- Input shaft of a screw jack: takes drive at either end and turns a bronze worm wheel.
- Datum: mid-length, on the shaft's axis; the shaft is symmetrical in its interfaces.
- Wheel: 24 teeth, module 3.75, pressure angle 20°, throat diameter 97.5 mm, axis 59 mm away. One tooth per turn, right hand.
- Bearings: two taper rollers, 25 x 47 x 15 mm, inner faces 42 mm either side of the datum.
- Lip seals for a 22 mm shaft, between 60 and 68 mm out. Covers end at 71 mm.
- Couplings: 19 mm bore for a k6 shaft, 40 mm long, key 6 x 6 x 32 mm.
- It enters through a 47 mm bore.
- Loads: 25.5 N·m, 4.4 kN thrust either way, 740 N radially on an end.
- Up to 1,500 rpm, greased; 300 a year.

A hard, smooth worm spares the bronze wheel, and the shaft also carries bending and torque. I cut worm and shaft from one bar of heat-treated 42CrMo4. Nitriding needs no quench, so the flanks can be cut to size and then only polished. The bearing and seal seats are ground.

The worm is 40 mm long and covers the 37.5 mm chord that the wheel's throat circle makes at the pitch line. It is 35.5 mm outside, so it passes the 47 mm bore, and has a 19 mm root. Necks of 18.8 mm beside it let the thread tool run out, with 2 mm fillets at their ends. Collars of 30 mm locate the bearings.

From there the diameters only step down: 25.015 mm for a press fit in the bearing, 22 mm for the seal, 19 mm for the coupling. The coupling's shoulder stands 4 mm outside the cover. Both keyseats face the same way, 3.5 mm deep.

CAD program (CadQuery, mm):

```python
"""Worm shaft. Along z about its middle, keyseats on +x."""

from math import pi, radians, tan
import cadquery as cq

MODULE = 3.75
PRESSURE_ANGLE = 20
WORM_PITCH_D = 28
WORM_LEAD = pi * MODULE
TIP_CLEARANCE = 0.2 * MODULE
WORM_D, WORM_ROOT_D = WORM_PITCH_D + 2 * MODULE, WORM_PITCH_D - 2 * (MODULE + TIP_CLEARANCE)
WORM_L, WORM_ROOT_W, WORM_CHAMFER = 40, 2.6, 2
JOURNAL_D = 25
TAPER_W = 15
SEAL_BORE = 22
SEAT_PRESS = 0.015
KEY_PRESS = 0.02
EDGE = 1
CENTRE_DEPTH = 4
BARREL_END = 62
CAP_SHIM_T = 0.5
CAP_SPIGOT = 5.5
X_CAP = BARREL_END + CAP_SHIM_T
X_SHOULDER = X_CAP - CAP_SPIGOT - TAPER_W
SHAFT_L, SHAFT_END_D, SHAFT_END_L = 230, 19, 40
COLLAR_D, NECK_D, NECK_TO, NECK_FILLET = 30, 18.8, 38, 2
KEY_W, KEY_L, KEYSEAT, KEY_X = 6, 32, 3.5, 95


def turned(outline):
    """A solid of revolution about z from (diameter, z) corners."""
    return (
        cq.Workplane("XZ")
        .polyline([(d / 2, z) for d, z in outline])
        .close()
        .revolve(360, (0, 0, 0), (0, 1, 0))
    )


def both_ends(half):
    return half + [(d, -z) for d, z in reversed(half)]


def centre_hole(face):
    return [(0, face - CENTRE_DEPTH), (2 * CENTRE_DEPTH * tan(radians(30)), face)]


def thread_groove(root_d, mouth_d, root_width, angle, lead):
    """One right-hand turn of a trapezoidal groove that starts on +x at z = 0."""
    mouth_width = root_width + abs(mouth_d - root_d) * tan(radians(angle / 2))
    path = cq.Workplane(obj=cq.Wire.makeHelix(lead, lead, root_d / 2))
    return (
        cq.Workplane("XZ")
        .polyline([(root_d / 2, -root_width / 2), (mouth_d / 2, -mouth_width / 2),
                   (mouth_d / 2, mouth_width / 2), (root_d / 2, root_width / 2)])
        .close()
        .sweep(path, isFrenet=True)
    )


def shaft_outline(stock=0):
    """(diameter, z) over the shaft end, the seal's track and the bearing's seat, with grinding stock on the diameter."""
    end, step, seat = SHAFT_L / 2, SHAFT_L / 2 - SHAFT_END_L, X_SHOULDER + TAPER_W
    stub, track, journal = SHAFT_END_D + stock, SEAL_BORE + stock, JOURNAL_D + SEAT_PRESS + stock
    return [(SHAFT_END_D - 2 * EDGE, end), (stub, end - EDGE - stock / 2), (stub, step), (SEAL_BORE - EDGE, step), (track, step - EDGE - stock),
            (track, seat + EDGE), (JOURNAL_D - EDGE, seat + EDGE), (journal, seat - stock), (journal, X_SHOULDER), (COLLAR_D, X_SHOULDER)]


# The flanks are cut to size, nitrided without a quench and polished, in place of thread grinding
half = centre_hole(SHAFT_L / 2) + shaft_outline() + [
    (COLLAR_D, NECK_TO), (NECK_D, NECK_TO), (NECK_D, WORM_L / 2), (WORM_D - 2 * WORM_CHAMFER, WORM_L / 2), (WORM_D, WORM_L / 2 - WORM_CHAMFER)]
shaft = (
    turned(both_ends(half))
    .edges()
    .filter(lambda e: e.geomType() == "CIRCLE" and abs(e.radius() - NECK_D / 2) < 0.01)
    .fillet(NECK_FILLET)
)

groove = thread_groove(WORM_ROOT_D, WORM_D + 1, WORM_ROOT_W, 2 * PRESSURE_ANGLE, WORM_LEAD)
for turn in range(-2, 3):
    shaft = shaft.cut(groove.translate((0, 0, (turn - 0.5) * WORM_LEAD)))

keyseats = (
    cq.Workplane("YZ", origin=(SHAFT_END_D / 2 - KEYSEAT, 0, 0))
    .pushPoints([(0, KEY_X), (0, -KEY_X)])
    .slot2D(KEY_L, KEY_W - KEY_PRESS, 90)
    .extrude(KEY_W)
)

result = shaft.cut(keyseats)
```
